- Wheel in a toy car's visible gear train, slid onto its shaft by a child and run dry.
- z = 0 is the tooth end of its mating pinion. That pinion has 12 teeth, module 0.8, 20°, profile shift +0.4, from z = 0 to 2.4, and then a 12.8 mm flange. Its axis is 15 mm away.
- Ratio 2:1. The shafts float 0.4 mm against each other, and the wheel must help to hold the pair in line.
- Shaft: hexagon, 4.3 mm across flats.
- A neighbour on the same shaft can touch the wheel at z = −1.8, and a sleeve at z = 3.2.
- A 6.9 mm sleeve turns on the next shaft, 15 mm away.
- Two of the four wheels mesh with a pinion on each side. One meets no pinion, and is driven 1:1 by a 24-tooth gear without profile shift, 19.5 mm away, from z = 0 to 3.
- Tooth force up to 2.1 N, at no more than 90 rpm.
- Needed: 800,000 a year.

With 24 teeth and a profile shift of 0.3, the wheel meets its pinion at 15 mm with 0.24 mm of tip clearance.

A full disc, 21.4 mm across and 1.3 mm thick, lies 0.5 mm behind the pinion's tooth ends, so the pinion cannot wander past it. The disc also clears the next shaft's sleeve by about 0.8 mm. The teeth stand 2.4 mm up from its rim, tied at the foot by a ring only 0.4 mm high. That leaves no thick rim to sink in the mould. As posts 1.7 mm deep, which taper from 1.5 mm thick at the root to 0.4 mm at the tip, they have a section modulus of about 0.35 mm³. Under 2.1 N at about 1 mm above the ring they bend at roughly 6 MPa, which ABS takes.

A 6.8 mm hub brings the length to 5 mm and keeps the wheel upright on the hexagon, with 0.05 mm of slip fit. The back has a shallow ring groove and four curved pockets. The mould parts on the disc's rim, behind the teeth.

CAD program (build123d, mm):

```python
"""Large gear. Teeth stand on the rim of a full disc; the back has a ring groove and four curved pockets.
Here z = 0 is the disc's back, which is z = -1.8 in the brief."""

from math import acos, cos, degrees, pi, radians, sin, tan
from build123d import *

DRAFT = 1
HEX_FLATS = 4.3
HUB_D = 6.8
MODULE = 0.8
LARGE_TEETH = 24
LARGE_DISC = 1.3
LARGE_FACE = 2.4
LARGE_L = 5
SUBTRACT = Mode.SUBTRACT


def polar(r, angle, about=(0, 0)):
    return about[0] + r * cos(radians(angle)), about[1] + r * sin(radians(angle))


def level(z):
    return Plane.XY.offset(z)


def shape(*points):
    with BuildSketch() as sketch:
        Polygon(*points, align=None)
    return sketch.sketch


def disc(r, at=(0, 0)):
    with BuildSketch() as sketch:
        with Locations(at):
            Circle(r)
    return sketch.sketch


def hexagon(flats, corners=0):
    with BuildSketch() as sketch:
        RegularPolygon(flats / 2, 6, major_radius=False)
        if corners:
            Circle(corners / 2, mode=Mode.INTERSECT)
    return sketch.sketch


def sector(r0, r1, a0, a1):
    with BuildSketch() as sketch:
        with BuildLine():
            for r in (r0, r1):
                ThreePointArc(polar(r, a0), polar(r, (a0 + a1) / 2), polar(r, a1))
            for a in (a0, a1):
                Line(polar(r0, a), polar(r1, a))
        make_face()
    return sketch.sketch


def gear(module, teeth, shift=0.0, addendum=1.0, dedendum=1.25, thinned=0.12):
    """Involute teeth of 20 degrees, thinned by so many modules for backlash; one tooth points along x."""
    involute = lambda angle: tan(angle) - angle
    pressure, pitch = radians(20), module * teeth / 2
    base, tip, root = pitch * cos(pressure), pitch + module * (addendum + shift), pitch - module * (dedendum - shift)
    thick = module * (pi / 2 + 2 * shift * tan(pressure) - thinned)
    half = lambda r: degrees(thick / 2 / pitch + involute(pressure) - involute(acos(min(base / r, 1))))
    start = max(base, root)
    with BuildSketch() as sketch:
        with BuildLine():
            for k in range(teeth):
                a, step = 360 * k / teeth, 360 / teeth
                for way in (-1, 1):
                    ThreePointArc(*(polar(r, a + way * half(r)) for r in (start, (start + tip) / 2, tip)))
                    if root < start:
                        Line(polar(root, a + way * half(start)), polar(start, a + way * half(start)))
                ThreePointArc(polar(tip, a - half(tip)), polar(tip, a), polar(tip, a + half(tip)))
                ThreePointArc(polar(root, a + half(start)), polar(root, a + step / 2), polar(root, a + step - half(start)))
        make_face()
    return sketch.sketch


def turned(*points):
    """A solid of revolution about z through (radius, z) points."""
    with BuildPart() as solid:
        revolve(Plane.XZ * shape(*points), Axis.Z)
    return solid.part


def hex_mouth(flats):
    """The radius at which the lead-in of a hexagonal hole begins."""
    return 0.6 * flats + 0.05


def hex_bore(flats, z0, z1, through=True):
    """The room of a hexagonal hole, whose lead-in breaks the flats."""
    way, mouth = 1 if z1 > z0 else -1, hex_mouth(flats)
    depth = mouth - 0.45 * flats
    with BuildPart() as room:
        extrude(level(z0) * hexagon(flats), z1 - z0)
        for z, inward in [(z0, way), (z1, -way)][: 1 + through]:
            add(turned((0, z), (mouth, z), (mouth - depth, z + inward * depth), (0, z + inward * depth)))
    return room.part


def drafted(sketch, z, height, angle=DRAFT):
    """The sketch at z, extruded up by height (down, if negative) and narrowing by the mould's draft."""
    with BuildPart() as solid:
        extrude(sketch, abs(height), dir=(0, 0, 1))
        draft(solid.faces().filter_by(lambda face: abs(face.normal_at().Z) < 0.5), Plane.XY, angle)
    return Pos(0, 0, z) * (solid.part if height > 0 else solid.part.mirror(Plane.XY))


with BuildPart() as large:
    extrude(level(LARGE_DISC) * gear(MODULE, LARGE_TEETH, 0.3), LARGE_FACE)
    add(turned((0, LARGE_DISC), (7.6, LARGE_DISC), (7.6, LARGE_DISC + 0.4), (8.3, LARGE_DISC + 0.4), (8.7, LARGE_DISC + LARGE_FACE), (0, LARGE_DISC + LARGE_FACE)), mode=SUBTRACT)
    extrude(level(LARGE_DISC + 0.4) * disc(8.9), LARGE_FACE, mode=SUBTRACT)
    extrude(disc(10.7), LARGE_DISC)
    add(drafted(disc(HUB_D / 2), LARGE_DISC, LARGE_L - LARGE_DISC))
    add(turned((6.2, 0), (7.3, 0), (7.1, 0.3), (6.4, 0.3)), mode=SUBTRACT)
    for a0, a1 in ((-22, 22), (38, 142), (158, 202), (218, 322)):
        extrude(sector(4, 5.2, a0, a1), 0.3, dir=(0, 0, 1), mode=SUBTRACT)
    add(hex_bore(HEX_FLATS + 0.05, 0, LARGE_L), mode=SUBTRACT)

result = large.part
```
